At each end of a stool, a rail under the seat joins the front and rear legs and anchors the seat's middle line. Both legs lean 7.5° in the same plane, their outer faces sloping outward towards the floor. Datum: the line where those outer faces meet the seat's flat underside, midway between the legs.

- The rail leans with the legs, flush with their outer faces, and its top supports the seat.
- The legs' facing sides are 127 mm either side of the middle and square to the rail.
- Mortises: 22 mm high, 10 mm wide, 21.5 mm deep, round-ended, with their mouths rounded to a 2 mm radius. They are centred 11 mm inside the outer face and 24 mm below the seat, measured down the slope.
- One vertical dowel, 8 x 35 mm, stands at mid-length, 9.8 mm inboard of the datum, with 16 mm of it in the seat.
- Loads: 1,220 N down; 200 N level on the dowel.
- Dry, heated rooms; 4,000 a year.

With the mortise centred 11 mm inside a flush face, a central tenon makes the rail 22 mm thick. I make it 40 mm high, in ash.

Since the rail leans but the seat is level, the top is bevelled 7.5°, with its outer edge 2.9 mm lower than the inner. The bevel is planed on the strip before the rails are cut off, so the ends stay square and the tenons can be routed with the rail flat. They are 21 mm long, 0.1 mm under the mortise, and 4 mm below the rail's middle to meet it.

The dowel hole is drilled in a jig, at 7.5° to the rail so that it stands vertical. It is 20 mm deep: 19 mm for the dowel and 1 mm spare. The dowel crosses the rail's centre plane halfway down the hole, which leaves at least 5.7 mm of wood on both sides.

The lower edges have a 1 mm chamfer; the top edges stay sharp.

The model, in FreeCAD:

```python
"""Short apron.

X runs along the rail, Y outward and Z up its slope, from the middle of its section at mid-length.
The brief's datum lies at Y 11, Z 18.6.
"""

from math import cos, radians, tan

import FreeCAD as App
import Part
from FreeCAD import Vector

HEIGHT = 465
SEAT_T = 29
SPLAY = 7.5
LEG_W, LEG_T = 40, 28
FOOT_X, FOOT_Y = 190, 141  # middle of a foot
RAIL_H = 40
SHORT_APRON_T = 22  # twice the distance from the legs' outer faces to the middle of a mortise
EASE = 1
TENON_T = 10
SHORT_APRON_TENON = (22, 21, 4)  # wide, long, drop: set low to leave wood at the leg's top
GLUE_PLAY = 0.1
ROOT_R = 2  # at a tenon's root and on the mortise's mouth, which leads it in
DOWEL_D = 8
DOWEL_L = 35
DOWEL_X = 143
BITE, TIP_ROOM = 16, 1  # length of the dowel in the seat, and room beyond its end
COS, TAN = (f(radians(SPLAY)) for f in (cos, tan))
FRAME_H = HEIGHT - SEAT_T
LEG_L = FRAME_H / COS
SHORT_APRON_X = (LEG_W - SHORT_APRON_T) / 2
SHORT_APRON_AT = LEG_L - SHORT_APRON_X * TAN - RAIL_H / 2
DOWEL_HOLE_DEPTH = DOWEL_L - BITE + TIP_ROOM
LEAN = App.Placement(Vector(FOOT_X, 0, 0), App.Rotation(Vector(0, 1, 0), -SPLAY))  # the right-hand end of the frame
SHORT_APRON_PLACE = LEAN * App.Placement(
    Vector(SHORT_APRON_X, 0, SHORT_APRON_AT), App.Rotation(Vector(0, 0, 1), -90)
)
DOWEL_HOLE = SHORT_APRON_PLACE.inverse() * App.Placement(Vector(DOWEL_X, 0, FRAME_H), App.Rotation())
SIDE_SHOULDER = FOOT_Y - LEG_T / 2


def short_apron_section():
    """Across and up: the top is bevelled to lie flat under the seat, the lower edges are eased."""
    y, z = SHORT_APRON_T / 2, RAIL_H / 2
    return [(-y, EASE - z), (EASE - y, -z), (y - EASE, -z), (y, EASE - z), (y, z - y * TAN), (-y, z + y * TAN)]


def joint_edges(shape, shoulder, tenon):
    """Where the tenon meets the shoulder."""
    wide, _, drop = tenon
    edges = []
    for edge in shape.Edges:
        c = edge.CenterOfMass
        if abs(abs(c.x) - shoulder) < 1 and abs(c.y) < TENON_T / 2 and abs(c.z + drop) < wide / 2:
            edges.append(edge)
    return edges


def tenoned_rail(shoulder, tenon, outline):
    """Along X, alike at both ends."""
    wide, long, drop = tenon
    end = shoulder + long
    r = (TENON_T - GLUE_PLAY) / 2
    half = (wide - GLUE_PLAY) / 2
    low, high = -drop - half + r, -drop + half - r
    slot = Part.Wire([
        Part.LineSegment(Vector(-end, r, low), Vector(-end, r, high)).toShape(),
        Part.Arc(Vector(-end, r, high), Vector(-end, 0, high + r), Vector(-end, -r, high)).toShape(),
        Part.LineSegment(Vector(-end, -r, high), Vector(-end, -r, low)).toShape(),
        Part.Arc(Vector(-end, -r, low), Vector(-end, 0, low - r), Vector(-end, r, low)).toShape(),
    ])
    tongue = Part.Face(slot).extrude(Vector(2 * end, 0, 0))

    points = [Vector(-shoulder, y, z) for y, z in outline]
    section = Part.Face(Part.makePolygon(points + points[:1]))
    rail = section.extrude(Vector(2 * shoulder, 0, 0)).fuse(tongue).removeSplitter()
    return rail.makeFillet(ROOT_R, joint_edges(rail, shoulder, tenon))


dowel_hole = Part.makeCylinder(
    DOWEL_D / 2, DOWEL_HOLE_DEPTH, DOWEL_HOLE.Base, DOWEL_HOLE.Rotation.multVec(Vector(0, 0, -1))
)
apron = tenoned_rail(SIDE_SHOULDER, SHORT_APRON_TENON, short_apron_section()).cut(dowel_hole)

result = apron
Part.show(result)
```
